A robot arm turns on a hollow reducer in its base. The motor hangs below the reducer, its axis to one side, and drives it by a toothed belt. This part carries the motor. Dimensions are from the reducer's axis, x toward the motor.

- Four standoffs with M5 threads end in one plane, at x = ±24, y = ±41.6 mm.
- The motor's axis is at x = 70 mm and must move 2 mm either way to tension the belt.
- Motor: 80 mm flange, 70 mm pilot 3 mm high, four M5 screws on a 90 mm circle; 2.9 kg.
- A cable bundle runs along the reducer's axis, held in a grommet for a 42 mm hole.
- Peak motor torque is 6.1 N m, on a pulley of 28.6 mm pitch radius.
- Motor heat and earth current must pass to the standoffs.
- The part enters with its motor through an opening in the back of the base, about 300 mm wide.
- The base's round wall stands 119.8 mm from the reducer's axis at the part's height.
- 300 a year.

At peak torque the belt's two strands differ by 6.1 / 0.0286 = 213 N. With pretension they pull on the motor with about 1.5 times that, 320 N, which a flat plate carries easily. I laser-cut it from 6.35 mm 6061, so a new outline needs no tool. That thickness gives the motor's M5 screws 1.2 diameters of thread, tapped through, so no nuts are needed above the flange.

A 70.2 mm hole takes the motor's pilot. Four slots, 5.5 mm wide with 4 mm of travel, fit the standoffs and let plate and motor slide together for tensioning. The 42 mm grommet hole slides with them, and the flexible bundle follows those 2 mm.

The plate is 100 mm wide round the standoffs and narrows to 76 mm at the motor's far end, so that its corners clear the base's wall by 2 mm even when it is slid right out. It passes the opening with room to spare. I leave it bare, because paint would block both heat and earth.

The model, in build123d:

```python
"""J1 motor plate."""

import math
from typing import NamedTuple
from build123d import *

def chained(bends):
    """A closed outline of arcs (start, middle, end) and corners (middle None), with straight lines between them."""
    edges = []
    for (a, mid, b), following in zip(bends, bends[1:] + bends[:1]):
        if mid is not None:
            edges.append(Edge.make_three_point_arc(a, mid, b))
        edges.append(Edge.make_line(b, following[0]))
    return Wire(edges)


def cornered(corners):
    """The polygon through corners (x, y, radius), rounded at each."""
    points, bends = [Vector(c[0], c[1]) for c in corners], []
    for k, (p, (_, _, r)) in enumerate(zip(points, corners)):
        a, b = (points[k - 1] - p).normalized(), (points[(k + 1) % len(points)] - p).normalized()
        half = math.acos(max(-1, a.dot(b))) / 2
        bends.append((p + a * (r / math.tan(half)), p + (a + b).normalized() * (r / math.sin(half) - r), p + b * (r / math.tan(half))) if r else (p, None, p))
    return chained(bends)


def belted(circles):
    """The outline of a band laid anticlockwise round circles (x, y, radius); a negative radius presses it in."""
    normals = [math.atan2(b[1] - a[1], b[0] - a[0]) - math.acos((a[2] - b[2]) / math.dist(a[:2], b[:2])) for a, b in zip(circles, circles[1:] + circles[:1])]
    bends = []
    for k, (x, y, r) in enumerate(circles):
        sweep = (normals[k] - normals[k - 1]) % math.tau - math.tau * (r < 0)
        a, mid, b = (Vector(x + r * math.cos(normals[k - 1] + f * sweep), y + r * math.sin(normals[k - 1] + f * sweep)) for f in (0, 0.5, 1))
        bends.append((a, mid if r else None, b))
    return chained(bends)


def oblong(x0, x1, y0, y1, r):
    return cornered([(x0, y0, r), (x1, y0, r), (x1, y1, r), (x0, y1, r)])


def prism(outline, z0, z1, plane=Plane.XY):
    return Solid.extrude(plane.offset(z0) * Face(outline), plane.z_dir * (z1 - z0))


def rod(d, z0, z1, plane=Plane.XY):
    return Solid.make_cylinder(d / 2, abs(z1 - z0), plane.offset(min(z0, z1)))


def on(x, y, plane=Plane.XY):
    return Plane(plane.from_local_coords((x, y, 0)), plane.x_dir, plane.z_dir)


def lathed(profile, plane=Plane.XY):
    """The profile (r, z) or (r, z, radius) revolved about the plane's normal."""
    return plane * Solid.revolve(Plane.XZ * Face(cornered([(*p, 0)[:3] for p in profile])), 360, Axis.Z)


PITCH = {3: 0.5, 4: 0.7, 5: 0.8, 6: 1, 8: 1, 10: 1.5, 12: 1, 14: 1, 16: 1, 18: 1, 20: 1, 22: 1, 23: 1}  # M8, and from M12 on: the fine threads of connectors
CLEAR = {3: 3.4, 4: 4.5, 5: 5.5, 6: 6.6}
LEAD_IN, SLIP, PRESS, TIGHT = 0.5, 0.03, 0.01, 0.02  # chamfer of a fit; play of a sliding fit; what comes off a dowel's pressed hole, and is added to its easy one
SLOT_PLAY = (1.5, 2 * SLIP)  # of a dowel in its slot: along, across


def circle_of(pcd, count, start=0, centre=(0, 0)):
    return at_angles(pcd, [start + k * 360 / count for k in range(count)], centre)


def at_angles(pcd, angles, centre=(0, 0)):
    return [(centre[0] + pcd / 2 * math.cos(math.radians(a)), centre[1] + pcd / 2 * math.sin(math.radians(a))) for a in angles]


class Side(NamedTuple):
    """A face that tools come at: at height z over the plane, looking along (1) or against (-1) its normal."""
    z: float
    way: int = 1
    plane: Plane = Plane.XY

    def sunk(self, depth):
        return self._replace(z=self.z - self.way * depth)

    def frame(self, x=0, y=0):
        return Plane(self.plane.from_local_coords((x, y, self.z)), self.plane.x_dir, self.plane.z_dir * self.way)


class Holes(NamedTuple):
    """Drilled, reamed, tapped or flat-bottomed holes; a blind one is drilled deeper than it is tapped or reamed."""
    side: Side
    spots: list
    d: float
    depth: float
    kind: str = "drill"
    through: bool = True
    counterbore: tuple = ()  # diameter, depth
    countersink: float = 0  # diameter

    def solids(self):
        r, over = self.d / 2, 0.5
        mouth = [(r, over)]
        if self.counterbore:
            mouth = [(self.counterbore[0] / 2, 20), (self.counterbore[0] / 2, -self.counterbore[1]), (r, -self.counterbore[1])]
        if self.countersink:
            mouth = [(self.countersink / 2, over), (self.countersink / 2, 0), (r, r - self.countersink / 2)]
        end = [(r, -self.depth - over * self.through), (0, -self.depth - over * self.through)]
        if self.kind == "tap" and not self.through:
            core, floor = r - PITCH[self.d] / 2, -self.depth - 2 * PITCH[self.d]
            end = [end[0], (core, -self.depth), (core, floor), (0, floor - 0.6 * core)]
        if self.kind == "ream" and not self.through:
            core, floor = r - 0.1, -self.depth - 0.6
            end = [end[0], (core, -self.depth), (core, floor), (0, floor - 0.6 * core)]
        cutter = lathed([(0, mouth[0][1]), *mouth, *end])
        return [self.side.frame(*spot) * cutter for spot in self.spots]

    def places(self, frame, lift=0):
        return [frame * self.side.sunk(-lift).frame(*spot).location for spot in self.spots]


class Seat(NamedTuple):
    """A stepped bore: (diameter, depth) from the face inward, with a lead-in at each of its fits."""
    side: Side
    steps: list
    fits: tuple = ()
    centre: tuple = (0, 0)
    over: float = 6  # stock above the face

    def solids(self):
        profile, top = [(0, self.over)], self.over
        for k, (d, depth) in enumerate(self.steps):
            edge = top if k else 0
            profile += [(d / 2 + LEAD_IN, top)] * (top != edge) + [(d / 2 + LEAD_IN, edge), (d / 2, edge - LEAD_IN)] if d in self.fits else [(d / 2, top)]
            profile.append((d / 2, top := -depth))
        return [lathed([*profile, (0, top)], self.side.frame(*self.centre))]


class Spigot(NamedTuple):
    """A round face out to reach, with a stepped hub left standing on it: (diameter, height), the last with a lead-in."""
    side: Side
    reach: float
    steps: list
    over: float = 16

    def solids(self):
        profile, low = [(0, self.over), (self.reach / 2, self.over), (self.reach / 2, 0)], 0
        for d, height in self.steps:
            profile += [(d / 2, low), (d / 2, low := height)]
        profile[-1:] = [(d / 2, low - LEAD_IN), (d / 2 - LEAD_IN, low), (0, low)]
        return [lathed(profile, self.side.frame())]


class Flat(NamedTuple):
    """A milled face or pocket floor: x0, x1, y0, y1 and corner radius; open: no wall stands round it."""
    side: Side
    box: tuple
    over: float = 7
    open: bool = True

    def solids(self):
        ends = sorted((self.side.z, self.side.z + self.side.way * self.over))
        return [prism(oblong(*self.box), *ends, self.side.plane)]


class BackFace(NamedTuple):
    """A round face for screw heads, cut from behind through a bore."""
    side: Side
    d: float
    bore: float
    over: float = 3

    def solids(self):
        return [rod(self.d, 0, self.over, self.side.frame())]


class Groove(NamedTuple):
    """A groove as wide as its cutter, along a path of lines and arcs."""
    side: Side
    path: Wire
    width: float
    depth: float

    def outline(self, inset=0):
        half = self.width / 2 - inset
        return Face(self.path.offset_2d(half), [self.path.offset_2d(-half)] if self.path.is_closed else [])

    def solids(self):
        return [Solid.extrude(self.side.plane.offset(self.side.sunk(self.depth).z) * self.outline(), self.side.frame().z_dir * (self.depth + 1))]


def tapped(side, spots, m, depth, through=False):
    return Holes(side, spots, m, depth, "tap", through)


def machine(features):
    """Cuts the features into the part that is being built."""
    for kinds in ((Flat, Spigot), (Seat, BackFace), (Groove,), (Holes,)):
        if cutters := [solid for feature in features if isinstance(feature, kinds) for solid in feature.solids()]:
            add(cutters, mode=Mode.SUBTRACT)


class Reducer(NamedTuple):
    """A strain wave unit; z = 0 is its output face, and lip, nose, flange and tail follow downward."""
    name: str
    lip: float
    nose: tuple  # diameter, length
    flange: tuple  # diameter, thickness
    tail: tuple  # diameter, length
    screws: tuple  # circle, count, first angle, thread
    output: tuple  # diameter, circle, angles, thread, its depth
    dowel: tuple  # clocks the link on the output: angle on that circle, diameter, length
    shaft: tuple  # diameter, bore, length beyond the tail
    cup: tuple  # the flexspline's diameter, and the depth of its rim
    grams: tuple  # housing, output, input
    posts: tuple = (0, (), 3)  # threads in its back: circle, angles, thread
    sunk: float = 0  # counterbores in the flange's front; negative: in its back
    coupling: tuple = ()  # for a motor's shaft: mouth and floor of the keyed bore, end screw
    keepers: tuple = ()  # angles of sunk M4 screws between the flange's others

    @property
    def near(self):
        return self.lip + self.nose[1]

    @property
    def far(self):
        return self.near + self.flange[1]

    @property
    def length(self):
        return self.far + self.tail[1]

    @property
    def hub(self):
        return self.output[4] + 4

    def flange_spots(self, centre=(0, 0)):
        return circle_of(*self.screws[:3], centre)

    def output_spots(self):
        return at_angles(*self.output[1:3])

    def output_threads(self):
        return tapped(Side(0), self.output_spots(), *self.output[3:])

    def dowel_hole(self, side, depth, fit=TIGHT, through=True):
        return Holes(side, at_angles(self.output[1], self.dowel[:1]), self.dowel[1] + fit, depth, "ream", through)

    def dowel_slot(self, side, depth):
        """A through slot that points at the axis, for a dowel on x: the pilot alone centres the link, and the dowel only clocks it."""
        angle, d, _ = self.dowel
        box = (middle + way * (d + play) / 2 for middle, play in zip(at_angles(self.output[1], [angle])[0], SLOT_PLAY) for way in (-1, 1))
        return Flat(side.sunk(depth + 0.5), (*box, 2.5), depth + 1, False)

    def dowel_seat(self):
        return self.dowel_hole(Side(0), self.dowel[2] / 2, -PRESS, False)

    def keeper_holes(self):
        return Holes(Side(-self.far, -1), at_angles(self.screws[0], self.keepers), CLEAR[4], self.flange[1], counterbore=(7.5, 4.5))

    def post_threads(self):
        circle, angles, m = self.posts
        return tapped(Side(-self.length, -1), at_angles(circle, angles), m, m + 4) if circle < self.tail[0] else tapped(Side(-self.far, -1), at_angles(circle, angles), m, self.flange[1], True)


class Servo(NamedTuple):
    """An AC servo motor; z = 0 is its flange's face, the shaft points up."""
    name: str
    side: float
    length: float
    flange: tuple  # thickness, diameter over its corners
    pilot: tuple  # diameter, height
    screws: tuple  # circle, thread
    shaft: tuple  # diameter, length, thread in its end
    brake: float  # length
    encoder: tuple  # diameter, length
    grams: tuple  # stator, rotor, brake, encoder

    def spots(self, centre=(0, 0)):
        return circle_of(self.screws[0], 4, 45, centre)

    def flange_holes(self):
        return Holes(Side(-self.flange[0], -1), self.spots(), CLEAR[self.screws[1]], self.flange[0])

    def end_thread(self):
        return tapped(Side(self.shaft[1]), [(0, 0)], self.shaft[2], 2.2 * self.shaft[2])

    def sockets(self):
        """The places of its power plug and its encoder plug: at the back of a large one, at the side of a small one."""
        if self.side > 40:
            return [Plane((0, y, -self.length), x_dir=(1, 0, 0), z_dir=(0, 0, -1)).location for y in (-7.5, 6)]
        return [Plane((self.encoder[0] / 2, 0, self.encoder[1] / 2 - self.length + z), x_dir=(0, 0, 1), z_dir=(1, 0, 0)).location for z in (5.2, -3.2)]

    def noses(self):
        """Width and depth of those two sockets: six contacts each, at 4.2 or 3 mm pitch and at 2."""
        return [(10, 12) if self.side > 40 else (7, 9), (5, 7)]


PAIRS = [quarter + off for quarter in (0, 90, 180, 270) for off in (-15, 15)]
J1_GEAR = Reducer("strain wave reducer, hollow high-torque unit 32, 80 to 1, 153 N m, bore 36", 4, (114, 22), (142, 12), (110, 20), (132, 12, 0, 5), (106, 96, [a + 45 for a in PAIRS], 6, 12), (180, 6, 16), (45, 36, 18), (80, 50), (2300, 800, 380), (96, (30, 150, 210, 330), 5))
SERVO_750 = Servo("AC servo motor 230 V 750 W, 2.39 N m, with 24 V brake of 3.2 N m and 17-bit absolute encoder", 80, 122, (8, 102), (70, 3), (90, 5), (19, 35, 6), 32, (66, 22), (1550, 620, 620, 110))
J1_SPAN = 70


class Plate(NamedTuple):
    outline: Wire
    thick: float
    windows: tuple = ()
    cuts: tuple = ()


def ring_of(d, x=0, y=0):
    return Wire.make_circle(d / 2, on(x, y))


def slotted(x, y, width, travel):
    return belted([(x - travel / 2, y, width / 2), (x + travel / 2, y, width / 2)])


def motor_plate(servo, outline, thick, slots, m, *windows):
    """The motor's axis is its origin; it slides along x in its slots to tighten the belt"""
    return Plate(outline, thick, (ring_of(servo.pilot[0] + 0.2), *(slotted(x, y, CLEAR[m], 4) for x, y in slots), *windows), (tapped(Side(thick), servo.spots(), servo.screws[1], thick, True),))


J1_WINDOW = 42
J1_SLOTS = at_angles(J1_GEAR.posts[0], [a - 90 for a in J1_GEAR.posts[1]], (-J1_SPAN, 0))
J1_PLATE = motor_plate(SERVO_750, cornered([(-J1_SPAN - 34, -50, 8), (-20, -50, 8), (41, -38, 8), (41, 38, 8), (-20, 50, 8), (-J1_SPAN - 34, 50, 8)]), 6.35, J1_SLOTS, 5, ring_of(J1_WINDOW, -J1_SPAN))
plate = J1_PLATE

with BuildPart() as part:
    with BuildSketch():
        add(Face(plate.outline, list(plate.windows)))
    extrude(amount=plate.thick, dir=(0, 0, 1))
    machine(plate.cuts)

result = part.part
```
